- Outer frame of a weatherproof car-charging socket. It clamps the socket to the housing wall and carries the hinged flap.
- Datum: socket axis; X toward the building wall, Y up, Z = 0 on the housing's skin, positive outward.
- Socket flange behind the wall: face at Z -6.5, screws of 3.5 from inside at (±31, ±37). The wall's inner face is at Z -4.5, with a foam gasket between. The wall has a hole of 9.5 in line with each screw.
- Frame round the flap, standing on the skin: opening X -37.8 to 63.8, Y -51.8 to 54.3, with a pocket for latch and keeper out to X -51, Y ±18.7.
- Rubber seal: edge 2.4 thick, radius 38.8, lying on the socket's nose at Z -2. Water leaves at its lowest point.
- Flap: pin of 2.5 at X 50, Z 9; two knuckles 10.8 long at Y ±25.5; must stop at 100°. A ring inside it, 68.3 across, reaches Z 0.8.
- Flap latch: hook 17 wide, tip at X -43.4, upper face at Z 4.8.
- Release button sleeve: 26.3 × 13.3 at Y 46.
- Plug push of 100 N shared by the screws. Outdoors, -30 to 50 °C; 20,000 a year.

Polycarbonate suits an exposed part that gets knocked in frost, and moulding gives lugs, keeper and posts in one piece.

The 3.2 mm plate presses the seal's edge from 2.4 to 2 mm. Four posts pass through the wall. Their 9 mm shoulders end level with its inner face and squeeze the gasket round each screw; 6 mm spigots go on to the socket flange, so tightening stops on plastic, not foam. The push puts about 100 / 4 = 25 N on each screw.

A collar 7 mm high surrounds the flap's ring. A channel 16 mm wide cuts through it at the bottom and drains the well.

Four hinge lugs leave 0.3 mm at each end of the knuckles. They are cut back to a plane that meets the flap's inner face at 100°. Opposite them, a keeper lip 2 mm thick overlaps the hook by 1.7 mm.

The part in CadQuery (millimetres):

```python
"""Socket bezel."""

import cadquery as cq

DRAFT = 1
RIB_DRAFT = 0.6
PILOT = 2.9
SEAT = -4.5
FRAME_FRONT = -38
NOSE_R = 39.5
FLANGE_Z = -6.5
SOCKET_SCREWS = [(x, y) for x in (-31, 31) for y in (-37, 37)]
POST_D, SPIGOT_D = 9, 6  # stepped posts of the bezel
RELEASE_Y = 46
BEZEL_T, BEZEL_HALF, COLLAR_R, COLLAR_H, DRAIN_W = 3.2, 47.5, 36, 7, 16
HINGE_X = 50
HINGE_Z = 9
HINGE_D = 2.5
OPENING = 100
PIN_FIT = 0.08
HINGE_LUGS = (-33, -18, 18, 33)
FLAP_IN = 12.5
KEEPER_X = -45.2
KEEPER_Z = 5
KEEPER_HALF = 16.5
MIDDLE = [(0, 0)]


def pad(outline, start, end, draft=DRAFT):
    """A sketch at Z = start, extruded to Z = end and narrowing by its draft."""
    body = outline.extrude(abs(end - start), taper=draft)
    if end < start:
        body = body.mirror("XY")
    return body.translate((0, 0, start))


def span(x0, x1, y0, y1):
    """A rectangle between limits."""
    return cq.Workplane("XY").center((x0 + x1) / 2, (y0 + y1) / 2).rect(x1 - x0, y1 - y0)


def rounds(places, d, start, end, draft=RIB_DRAFT):
    """Round bosses."""
    return pad(cq.Workplane("XY").pushPoints(places).circle(d / 2), start, end, draft)


def lug(length, width, root, tip):
    """Round-ended lug for a pin along Y."""
    return (
        pad(cq.Workplane("XY").rect(width, length), root, tip, RIB_DRAFT)
        .faces(">Z")
        .edges("|Y")
        .fillet(width / 2 - 0.3)
    )


def make_socket_bezel():
    plate = (
        cq.Sketch()
        .polygon(
            [
                (FRAME_FRONT + 0.6, -BEZEL_HALF),
                (42, -BEZEL_HALF),
                (42, -43),
                (HINGE_X + 4, -43),
                (HINGE_X + 4, 43),
                (42, 43),
                (42, BEZEL_HALF),
                (FRAME_FRONT + 0.6, BEZEL_HALF),
                (FRAME_FRONT + 0.6, -BEZEL_HALF),
            ]
        )
        .vertices(">Y or <Y")
        .fillet(2)
    )
    bezel = pad(cq.Workplane("XY").placeSketch(plate), 0, BEZEL_T)

    # keeper for the latch
    keeper = (
        pad(span(KEEPER_X, FRAME_FRONT + 3, -KEEPER_HALF, KEEPER_HALF), 0, COLLAR_H)
        .faces(">Z")
        .edges("<X")
        .chamfer(1.2)
    )
    bezel = bezel.union(keeper).cut(
        pad(span(KEEPER_X - 1, -NOSE_R - 0.3, 2 - KEEPER_HALF, KEEPER_HALF - 2), 0, KEEPER_Z)
    )

    bezel = (
        bezel.union(rounds(MIDDLE, 2 * NOSE_R, 0, COLLAR_H, DRAFT))
        .cut(rounds(MIDDLE, 2 * COLLAR_R + 0.6, COLLAR_H, 0, 3))
        .cut(pad(span(-DRAIN_W / 2, DRAIN_W / 2, -BEZEL_HALF - 1, -30), COLLAR_H, 1.9))
        .cut(pad(span(-13.7, 13.7, RELEASE_Y - 7.1, BEZEL_HALF + 1), COLLAR_H, 0))
    )

    hinge_lug = lug(3.6, 6.4, 1, HINGE_Z + 3.1)
    for y in HINGE_LUGS:
        bezel = bezel.union(hinge_lug.translate((HINGE_X, y, 0)))

    # inner face of the open flap
    heel_stop = (
        cq.Workplane("XY", origin=(HINGE_X, 0, HINGE_Z))
        .transformed(rotate=(0, OPENING, 0))
        .transformed(offset=(0, 0, FLAP_IN - HINGE_Z))
        .box(40, 100, 10, centered=(True, True, False))
    )
    pin = (
        cq.Workplane("XZ")
        .center(HINGE_X, HINGE_Z)
        .circle((HINGE_D + PIN_FIT) / 2)
        .extrude(50, both=True)
    )
    bezel = bezel.cut(heel_stop).cut(pin)

    return (
        bezel.union(rounds(SOCKET_SCREWS, POST_D, 0, SEAT))  # each post's shoulder squeezes the gasket round its screw
        .union(rounds(SOCKET_SCREWS, SPIGOT_D, SEAT, FLANGE_Z))
        # Cored holes for thread-forming screws.
        .cut(rounds(SOCKET_SCREWS, PILOT, FLANGE_Z, BEZEL_T - 1.3, 0.5))
    )


result = make_socket_bezel()
```
